Two long feelers sweep back from the brow of a toy cockroach. They are the first thing a child grabs and the highest fixed part of the toy.

Requirements, with heights from the seat on the head:

- Seat: flat, 5.7 mm across, on a skin 0.95 mm thick.
- Hole: 2.4 mm, with a flat 0.8 mm from its centre that sets the direction.
- Fitted by hand from above, without glue.
- Curves back over the body for roughly 80 mm. The back below rises to 15 mm, and nothing may stand higher than 40 mm.
- The head swings 11.5° each way, 7 times a second, about an upright axis 50 mm behind the seat.
- Must bend when grabbed or fallen on, and must not hurt an eye.
- 400,000 a year.

Because it is grabbed and must be harmless to an eye, the feeler is soft: orange TPE, injection moulded. The mould parts in the plane of the curve, so the whole whip comes out sideways.

The foot uses that softness. A 2.6 mm peg with a matching flat is 0.2 mm tight in its hole, and a 3.2 mm barb is pushed through and opens behind the skin. From collar to barb there is 0.9 mm for a 0.95 mm skin, so the joint stays squeezed. The flat keeps the feeler pointing backward.

The whip rises to about 28 mm and reaches 79 mm back. It tapers from 3.5 to 1.4 mm: thick at the root, where it carries its own length, and light at the tip, where weight has the longest lever. The swing asks little of the tip: the whip passes over the neck's axis, so its root moves 10 mm each way and its tip only 6 mm.

The whip climbs all the way to its end, to stay clear of the back. It weighs 0.5 g, and in TPE of 80 Shore A (about 9 MPa) its end sags some 6 mm. A curve that sank behind a crest, to end 10 mm lower, would start only 1 mm above the back's highest point and drag on it. The underside of the end is therefore moulded about 26 mm up and hangs about 20 mm up, 5 mm clear of the back. The TPE is no softer than 80 Shore A, because a softer one sags further. The whip stays below 29 mm, well within the 40 mm allowed.

CAD program (build123d, mm):

```python
"""Antenna."""

import functools
from build123d import *

HEAD_WALL = 0.95
ANTENNA = [(0, 1), (0.6, 6.2), (3.2, 12.5), (8.5, 17.7), (16, 20.8), (26, 22.5), (37, 23.5), (48, 24.4), (59, 25.3), (70, 26.2), (79, 26.8)]  # back, up; it climbs to its end, which sags some 6 mm
ANTENNA_D = [(0, 3.5), (0.25, 3.1), (0.5, 2.6), (0.75, 2.1), (1, 1.4)]  # share of its length, diameter
ANTENNA_COLLAR = 5.4
ANTENNA_PEG = 2.6
ANTENNA_FLAT = 0.9
ANTENNA_BARB = 3.2


def between(rows, at):
    """The row at a place, on the straight line through the two nearest rows."""
    a, b = next(((a, b) for a, b in zip(rows, rows[1:]) if at <= b[0]), rows[-2:])
    return [p + (q - p) * (at - a[0]) / (b[0] - a[0]) for p, q in zip(a, b)]


def peg_flat(by=0.0):
    return Solid.make_box(2, 6, 5, Plane((ANTENNA_FLAT - by, -3, -5)))


@functools.cache
def make_antenna():
    path = Edge.make_spline([Vector(0, y, z) for y, z in ANTENNA], [Vector(0, 0, 1), Vector(0, 1, 0)])
    steps = [k / 16 for k in range(17)]
    places = [Plane(path @ step, x_dir=(1, 0, 0), z_dir=path % step) for step in steps]
    tip_d = ANTENNA_D[-1][1]
    with BuildPart() as antenna:
        with BuildSketch(Plane.XZ):
            neck = 0.05 - HEAD_WALL  # collar and barb squeeze the wall
            Polygon((0, neck - 1.8), (0.7, neck - 1.8), (ANTENNA_BARB / 2, neck - 0.3), (ANTENNA_BARB / 2, neck), (ANTENNA_PEG / 2, neck), (ANTENNA_PEG / 2, 0),
                    (ANTENNA_COLLAR / 2, 0), (ANTENNA_COLLAR / 2, 0.8), (2.1, 1.6), (0, 1.6), align=None)
        revolve(axis=Axis.Z)
        add(peg_flat(), mode=Mode.SUBTRACT)
        add(Solid.make_loft([Wire.make_circle(between(ANTENNA_D, step)[1] / 2, place) for step, place in zip(steps, places)]))
        add(Solid.make_cone(tip_d / 2, tip_d / 4, 0.6, places[-1]))
    return antenna.part


result = make_antenna()
```
